Two ears hang a sliding 2U enclosure in a 19-inch rack. Datum: outer face of the enclosure's side, at its front edge and mid-height; x runs outward, y back.
- Rack post: front face at y 84; M6 holes at x 17.55, z ±6.35, ±22.2, ±38.1. The ear ends at x 26.3 and stays within 88.9 mm of height.
- Enclosure side: M4 nuts at y 10.5, 42.5, 74.5, z ±34.
- A slide's screw, head 5.4 mm, lies flush in that side at y 66, 12 mm below mid-height, and must stay reachable.
- Drawer lock: an M3 screw along y at x 6.2, z 0, ending at y 8. The ear gives it a thread, and a stop at y 4 for the sleeve round it.
- Load: 250 N sideways, 281 mm ahead of the posts, shared by two ears 465 mm apart.
- Earthing: bare metal where the ear lies on the enclosure's side, and at the lock screw.
- 48,000 a year, for left and right.

One shape can serve both sides if it is symmetrical about mid-height, so I make it so, and give it two 6.5 mm driver holes; the lower one always lies over the slide's screw.

The sideways load pulls on one ear with 250 × 281 / 465 = 151 N. In 2 mm DC01 that bends the flange beside its fold at about 40 MPa. A progressive die pierces, countersinks, trims and bends it. Powder coat follows once the lock screw's nut is in, with the nut's thread, the tab's front face round it and the ear's face against the enclosure masked.

The flange has four slots 13 x 6.6 for M6 screws and two tall ones, 7 x 17, over the other holes. Six countersinks keep the M4 heads flush.

At the front a tab 12 high is freed by reliefs and bent outward, with its face at y 4. It carries a clinch nut for the lock screw. The nut's 4.2 mm hole starts only about 1 mm from the bend and would distort, so it is drilled after bending, in line with a matching hole in the flange.

The part in CadQuery (millimetres):

```python
"""Ear. The right ear; x = 0 is the shell's side, z = 0 its middle."""

import cadquery as cq

BOTH = (-1, 1)
WIDTH = 430
HEIGHT = 88
SIDE, MID = WIDTH / 2, HEIGHT / 2
M3_CLINCH = 4.2
M4_SINK = (7.5, 5.1)
RACK_W, RACK_HOLES = 482.6, 465.1
RACK_SLOT, RACK_SLOT_ZS = (13, 6.6), (-38.1, -6.35, 6.35, 38.1)
TALL_SLOT, TALL_SLOT_ZS = (7, 17, 2), (-22.2, 22.2)
EAR_T, EAR_R, EAR_CORNER = 2, 1, 1
EAR_H, EAR_FRONT, EAR_BACK = 87, 4, 84
EAR_SCREWS = [(y, MID + z) for y in (10.5, 42.5, 74.5) for z in (-34, 34)]
ACCESS_D, ACCESS_Y = 6.5, 66  # of each ear's two holes, the lower lies over a rail screw
TAB_H, TAB_RELIEF = 12, (2.5, 4.5)  # carries the lock screw's nut
SLIDE_Z = 32
WING_X, WING_CORNER = 226, 2
LOCK_X = 221.2


def bent(start, bend, end):
    """Section of a bent sheet: along x = 0 from y = start to y = bend, then out to x = end."""
    way = 1 if bend > start else -1
    outer = EAR_R + EAR_T
    inside, tangent = bend - way * EAR_T, bend - way * outer
    return (
        cq.Workplane("XY")
        .moveTo(0, start)
        .lineTo(0, tangent)
        .tangentArcPoint((outer, bend), relative=False)
        .lineTo(end, bend)
        .lineTo(end, inside)
        .lineTo(outer, inside)
        .tangentArcPoint((EAR_T, tangent), relative=False)
        .lineTo(EAR_T, start)
        .close()
    )


reach, tab_end = RACK_W / 2 - SIDE, WING_X - SIDE
root = EAR_FRONT + TAB_RELIEF[1]
gap = TAB_H / 2 + TAB_RELIEF[0]

ear = (
    bent(EAR_FRONT, EAR_BACK, reach)
    .extrude(EAR_H / 2, both=True)
    .edges("(|Y and >X) or (|X and <Y)")
    .fillet(EAR_CORNER)
)
relief = cq.Workplane("XY", origin=(EAR_T / 2, (EAR_FRONT + root) / 2, 0)).box(EAR_T, root - EAR_FRONT, 2 * gap)
tab = (
    bent(root, EAR_FRONT, tab_end)
    .extrude(TAB_H / 2, both=True)
    .edges("|Y and >X")
    .fillet(WING_CORNER)
)
ear = ear.cut(relief).union(tab)

# Rack slots; a small hole in the flange, and in line with it one in the tab for the lock screw's nut
rack_x = RACK_HOLES / 2 - SIDE
tall_slots = (
    cq.Workplane("XZ", origin=(0, EAR_BACK, 0))
    .pushPoints([(rack_x, z) for z in TALL_SLOT_ZS])
    .rect(*TALL_SLOT[:2])
    .extrude(EAR_BACK)
    .edges("|Y")
    .fillet(TALL_SLOT[2])
)
ear = (
    ear.cut(tall_slots)
    .copyWorkplane(cq.Workplane("XZ", origin=(0, EAR_BACK, 0)))
    .pushPoints([(rack_x, z) for z in RACK_SLOT_ZS])
    .slot2D(*RACK_SLOT)
    .cutBlind(EAR_BACK)
    .moveTo(LOCK_X - SIDE, 0)
    .circle(M3_CLINCH / 2)
    .cutBlind(EAR_BACK)
)

ear = (
    ear.copyWorkplane(cq.Workplane("YZ", origin=(EAR_T, 0, 0)))
    .pushPoints([(y, z - MID) for y, z in EAR_SCREWS])
    .cskHole(M4_SINK[1], M4_SINK[0], 90)
    .pushPoints([(ACCESS_Y, s * (MID - SLIDE_Z)) for s in BOTH])
    .hole(ACCESS_D)
)

result = ear
```
